A tracked machine widens its stance on round steel beams that slide in steel sleeves. We need the bearing for a beam's inner end. The beam is 115 mm h9 and is closed by an end plate 103 mm across and 15 mm thick, with an M12 thread in its centre. The sleeve is honed to 125.2 mm H8 and greased. Measured from the plate's outer face, the bearing may stand out 15 mm at most, where it meets the plug in the sleeve's end; the plug is hollow, so within 115 mm across a screw's head may reach 34 mm; the other way, the next bearing begins 247 mm along the beam. The beam travels 550 mm, and at worst presses sideways with 110 kN while standing still. Four go in each machine, 240 a year.

The bearing has to fill a gap of only 5 mm round the beam, carry 110 kN and leave the honed sleeve unscored. Cotton phenolic does this in grease. It is turned from rod as a cup, so that one M12 screw through its 12 mm floor holds it to the end plate. A washer 37 mm across and 3 mm thick goes under the screw's head, which alone would crush the laminate. So thin a washer dishes under a high load, and spreads it only to about 23 mm across, or 270 mm2 round the 13.5 mm hole. A fully tightened screw pulls with about 40 kN, which would still press with some 150 MPa, too near crushing. The screw is therefore tightened to only 25 N m and kept from turning by threadlocker: it then pulls with about 10 kN, and the laminate bears 10,000 / 270 = 37 MPa. With the 7.5 mm head, the screw reaches 12 + 3 + 7.5 = 22.5 mm from the plate, inside the plug's hollow.

The cup is 80 mm long. Its bore passes the 15 mm plate and grips 53 mm of beam, so the pressure is 110,000 / (115 x 52) = 18 MPa, far below what the laminate crushes at. The bore is 115.1 mm, a close fit, because nothing slides there. The outside is 124.8 mm and has the larger play of 0.4 mm, because that is the face that slides. A 2 mm chamfer at the closed end leads the cup into the sleeve, and a 1 mm one at the mouth leads it onto the beam.

The model, in build123d:

```python
"""Slide cup. Bears the inner end of a beam in its sleeve. Its closed end is at z = 0; the end plate's outer face lies at z = 12, and the beam runs on toward +z"""

import math
from build123d import *

CLEAR = {3: 3.4, 5: 5.5, 6: 6.6, 8: 9, 10: 11, 12: 13.5, 16: 17.5, 20: 22}
BEAM_D = 115
SLEEVE_D = 140
SLEEVE_WALL = 7.5


def outline(points):
    """A flat face through (u, v) corners; a third number rounds the corner."""
    corners = []
    for k, p in enumerate(points):
        here, r = Vector(*p[:2]), p[2] if len(p) > 2 else 0
        a, b = ((Vector(*q[:2]) - here).normalized() for q in (points[k - 1], points[(k + 1) % len(points)]))
        half = math.radians(a.get_angle(b)) / 2
        run = r / math.tan(half)
        corners.append((here + a * run, here + (a + b).normalized() * (r / math.sin(half) - r), here + b * run) if r else (here,))
    edges = [Edge.make_three_point_arc(*c) for c in corners if len(c) == 3]
    edges += [Edge.make_line(c[-1], d[0]) for c, d in zip(corners, corners[1:] + corners[:1]) if (c[-1] - d[0]).length > 1e-6]
    return Face(Wire(edges))


def turned(profile, mode=Mode.ADD):
    """A profile of (radius, z) corners, revolved about z."""
    with BuildSketch(Plane.XZ) as sketch:
        add(outline(profile))
    revolve(sketch.sketch, Axis.Z, mode=mode)


SLEEVE_BORE = SLEEVE_D - 2 * SLEEVE_WALL + 0.2  # honed cylinder tube, honed again to H8 once the chassis is welded
CUP_D = SLEEVE_BORE - 0.4
CUP_BORE = BEAM_D + 0.1
SLIDE_CUP = [(CLEAR[12] / 2, 0), (CUP_D / 2 - 2, 0), (CUP_D / 2, 2), (CUP_D / 2, 80), (CUP_BORE / 2 + 1, 80), (CUP_BORE / 2, 79), (CUP_BORE / 2, 12), (CLEAR[12] / 2, 12)]
profile = SLIDE_CUP

with BuildPart() as part:
    turned(profile)

result = part.part
```
